Two fingers lock and free the dose slider of a laboratory dispenser with about 100 N mm, which clamps it with 120 N. Design the grip for its screw, a stock M3 x 20 with a hexagon head 5.5 mm across flats and 2 mm high: from the outer face of a 7 mm steel washer as datum, the screw must fill a threaded insert lying 7.1 to 11.1 mm in, and stay clear of a tube 12.2 mm in. A pointer under the washer has its arrow's tip 6.1 mm from the screw's axis, and this must stay in view from the front; 20,000 a year are needed, able to stand steam at 121 °C and splashes of dilute acid.

The arrow's tip limits the width. At 10.2 mm across its base, the grip leaves 1 mm of arrow showing. It narrows to 8.6 mm at the tip, where 100 N mm takes 100 / 8.6 = 12 N from each finger. Twelve shallow flutes keep wet fingers from slipping.

Polypropylene is moulded straight over the screw's head, which bears steam and acid and needs no glue. The hexagon carries the torque. The shank stands out 11 mm, so it fills the insert to within 0.1 mm of its end and stays clear of the tube.

That puts the head 9 to 11 mm up inside a grip 13.5 mm long, with 2.2 mm of plastic over it. The clamp force squeezes the plastic between head and washer: 120 N on the head's 19 mm² is 6 MPa, and on the washer's 30 mm² it is 4 MPa. Both are low for PP at room temperature. At 121 °C PP softens and creeps, so a grip left tight in steam comes out with its clamp slack, and the dose can slip. The instructions must say to free it before steaming, and to set the dose and lock it again when cold.

The part in FreeCAD (millimetres):

```python
"""Knob."""

import math
import FreeCAD as App
import Part
from FreeCAD import Vector

KNOB_D, KNOB_TIP_D, KNOB_L, FLUTES = 10.2, 8.6, 13.5, 12
SCREW_D = 3
SCREW_L = 20
SCREW_OUT = 11


def hexagon(across, height):
    radius = across / 2 / math.cos(math.radians(30))
    points = [
        Vector(radius * math.cos(math.radians(60 * i)), radius * math.sin(math.radians(60 * i)), 0)
        for i in range(6)
    ]
    return Part.Face(Part.makePolygon(points + points[:1])).extrude(Vector(0, 0, height))


def make_screw():
    shank = Part.makeCylinder(SCREW_D / 2, SCREW_L, Vector(0, 0, -SCREW_L))
    return hexagon(5.5, 2).fuse(shank).removeSplitter()


r, tip = KNOB_D / 2, KNOB_TIP_D / 2
knob = Part.makeCone(r, tip, KNOB_L)
knob = knob.cut(Part.makeCone(tip - 2, tip - 1.6, 0.3, Vector(0, 0, KNOB_L - 0.3)))
rim = [e for e in knob.Edges if isinstance(e.Curve, Part.Circle) and abs(e.Curve.Radius - tip) < 1e-5]
knob = knob.makeFillet(1, rim)

flute = Part.makeCylinder(0.8, KNOB_L, Vector(r + 0.25, 0, 1.5), Vector(tip - r, 0, KNOB_L))
flutes = [flute.rotated(Vector(0, 0, 0), Vector(0, 0, 1), i * 360 / FLUTES) for i in range(FLUTES)]
knob = knob.cut(flutes)
knob = knob.cut(make_screw().translated(Vector(0, 0, SCREW_L - SCREW_OUT)))

result = knob.removeSplitter()
Part.show(result)
```
